This piece holds a spring-loaded poppet in a pump port while letting the gas past, and must come out for cleaning. From the flat floor of the port as zero, an 8.8 mm bore carries a G1/8 thread from 1.4 to the mouth at 15.9, of which the last 7.5 must stay free for a connector; the poppet has a 5.6 mm flange, a 2.7 mm spigot ending at 4.4 that should be stopped after 1.5 mm of travel, and a 1.92 mm stem behind it, and its spring is 3.2 mm outside and needs a seat at 5.9. The gas needs at least the area of a 2 mm bore, the port sees vacuum and solvent vapour, and 100 are wanted each year.

The poppet's travel depends on where the web sits, so the retainer sets its own depth: a skirt runs down to the port's floor, and screwing stops there. The web's inner face is then at 5.9, which gives the 1.5 mm of travel.

PEEK lets the stem slide without grease and withstands the solvent. The piece is turned from rod and its vents are milled.

The skirt is 8.6 mm outside, to pass the thread, and 7.2 inside, which leaves 0.8 mm round the poppet's flange. The web is 2.5 mm thick and ends at 8.4, so 7.5 mm of thread stays free. A 5 mm length of G1/8 thread holds it.

The 2 mm guide hole is countersunk on the inside, so the stem finds it. Six 1.3 mm vents pass 8 mm², against 3.1 for a 2 mm bore, and a pin key in two of them turns the piece.

The model, in build123d:

```python
"""Retainer. Z = 0 is the web's inner face, 5.9 mm from the port's floor; +Z points to the port's mouth."""

from build123d import *

TAIL_X = 52.5
BREAK = 0.2
SOCKET_DEPTH = 18.5
SHOULDER_X = TAIL_X - SOCKET_DEPTH
PORT_D = 9.73
PORT_CORE = 8.8
PORT_FREE = 7.5  # full thread left for a fitting's stud, ISO 16030
CONE_D = 6.2
CONE_X = 15
VALVE_FLOOR_X = CONE_X + CONE_D / 2
WEB_T, RETAINER_THREAD_L, SKIRT_D, VALVE_BORE = 2.5, 5, PORT_CORE - 0.2, 7.2
RETAINER_X = SHOULDER_X - PORT_FREE - WEB_T
SKIRT_L = RETAINER_X - VALVE_FLOOR_X
GUIDE_D, GUIDE_SINK = 2, 2.4
VENT_D, VENT_PCD, VENTS = 1.3, 5.2, 6
DOWN = (Align.CENTER, Align.CENTER, Align.MAX)


def ends(piece):
    """The lowest and the highest edges."""
    levels = piece.edges().group_by(Axis.Z)
    return levels[0] + levels[-1]


with BuildPart() as retainer:
    with Locations((0, 0, WEB_T)):
        Cylinder(PORT_D / 2, RETAINER_THREAD_L, align=DOWN)
        chamfer(retainer.edges().sort_by(Axis.Z)[0], (PORT_D - SKIRT_D) / 2)
        Cylinder(SKIRT_D / 2, WEB_T + SKIRT_L, align=DOWN)
    chamfer(ends(retainer), BREAK)
    Cylinder(VALVE_BORE / 2, SKIRT_L, align=DOWN, mode=Mode.SUBTRACT)
    with Locations(Rot(X=180)):
        CounterSinkHole(GUIDE_D / 2, GUIDE_SINK / 2, counter_sink_angle=90)
    with PolarLocations(VENT_PCD / 2, VENTS):
        Hole(VENT_D / 2)

result = retainer.part
```
